A magnetic angle sensor on the end of a servo motor must be kept from stray fields of cables and machinery nearby, by a part that stands on a bracket's rear face, the datum, and is held by two M2 screws 24 mm to either side of the axis. It goes over a plastic ring 39 mm across and 10.7 high, and leaves way for a connector, 7 x 3 mm, centred 8 mm below the axis, whose plug stands out to 17 mm; wires need the space beyond 18 mm. A gasket round it leaves a circle of 49.6 mm, with bays 18 wide that reach 26.9 mm from the axis at the screws, and 60,000 are needed a year.

Stray fields need a soft magnetic path round the sensor, so I choose low-carbon steel, DC01, in a cup. Aluminium or plastic would let a steady field through.

The cup is 40 mm inside, 0.5 clear of the ring, and 16 high, which leaves the wires their room. At 0.5 mm thick, the blank for cup and flange is about 74 mm across, 1.8 times the cup's diameter, so one draw does it, with a restrike for the foot. The bend radii are 2 mm inside the nose and 1.4 at the foot. A die edge of 1.4 is under three times the sheet and could tear the cup, so it is drawn over 3 mm, and the foot is then struck to 1.4, which leaves the flange flat under the screws' heads.

The flange is trimmed to 45.4 mm, with two ears 7 wide that reach 26.7 and lie in the gasket's bays. Their 2.4 mm holes take the screws. The connector gets a window of 11 x 6 mm, so it can be plugged in with the shield already on. The window lies off the axis, away from the sensor. Zinc plating keeps rust off.

CAD program (CadQuery, mm):

```python
"""Shield. Its flange lies on the bracket's rear face at z = 0, and the cup stands out from there toward -Z; Y is up."""

import math
import cadquery as cq

SQUARE = 60
SHIELD_SCREWS = [(-24, 0), (24, 0)]
M2_CLEAR = 2.4
HEADER_Y = -8
SHIELD_T, SHIELD_BORE, SHIELD_H, SHIELD_NOSE_R, SHIELD_FOOT_R = 0.5, 40, 16, 2, 1.4
SHIELD_RIM_D, EAR_W, EAR_REACH, SHIELD_WINDOW = 45.4, 7, 26.7, (11, 6)


def shield_cup(reach):
    """The drawn cup with a flange out to reach."""
    r = SHIELD_BORE / 2
    nose, foot = SHIELD_NOSE_R + SHIELD_T, SHIELD_FOOT_R + SHIELD_T
    return (
        cq.Workplane("XZ")
        .moveTo(0, -SHIELD_H)
        .lineTo(r - SHIELD_NOSE_R, -SHIELD_H)
        .tangentArcPoint((nose, nose))
        .lineTo(r + SHIELD_T, -foot)
        .tangentArcPoint((SHIELD_FOOT_R, SHIELD_FOOT_R))
        .lineTo(reach, -SHIELD_T)
        .lineTo(reach, 0)
        .lineTo(r + foot, 0)
        .tangentArcPoint((-foot, -foot))
        .lineTo(r, nose - SHIELD_H)
        .tangentArcPoint((-SHIELD_NOSE_R, -SHIELD_NOSE_R))
        .lineTo(0, SHIELD_T - SHIELD_H)
        .close()
        .revolve(360, (0, 0, 0), (0, 1, 0))
    )


rim = (
    cq.Workplane("XY")
    .circle(SHIELD_RIM_D / 2)
    .extrude(-SHIELD_H)
    .union(cq.Workplane("XY").slot2D(2 * EAR_REACH, EAR_W).extrude(-SHIELD_H))
    .edges("|Z")
    .filter(lambda e: abs(math.hypot(e.Center().x, e.Center().y) - SHIELD_RIM_D / 2) < 0.01)
    .fillet(0.5)
)
screws = cq.Workplane("XY").pushPoints(SHIELD_SCREWS).circle(M2_CLEAR / 2).extrude(-SHIELD_H)
window = (
    cq.Workplane("XY")
    .center(0, HEADER_Y)
    .rect(*SHIELD_WINDOW)
    .extrude(-SHIELD_H)
    .edges("|Z")
    .fillet(1)
)

result = shield_cup(SQUARE / 2).intersect(rim).cut(screws).cut(window)
```
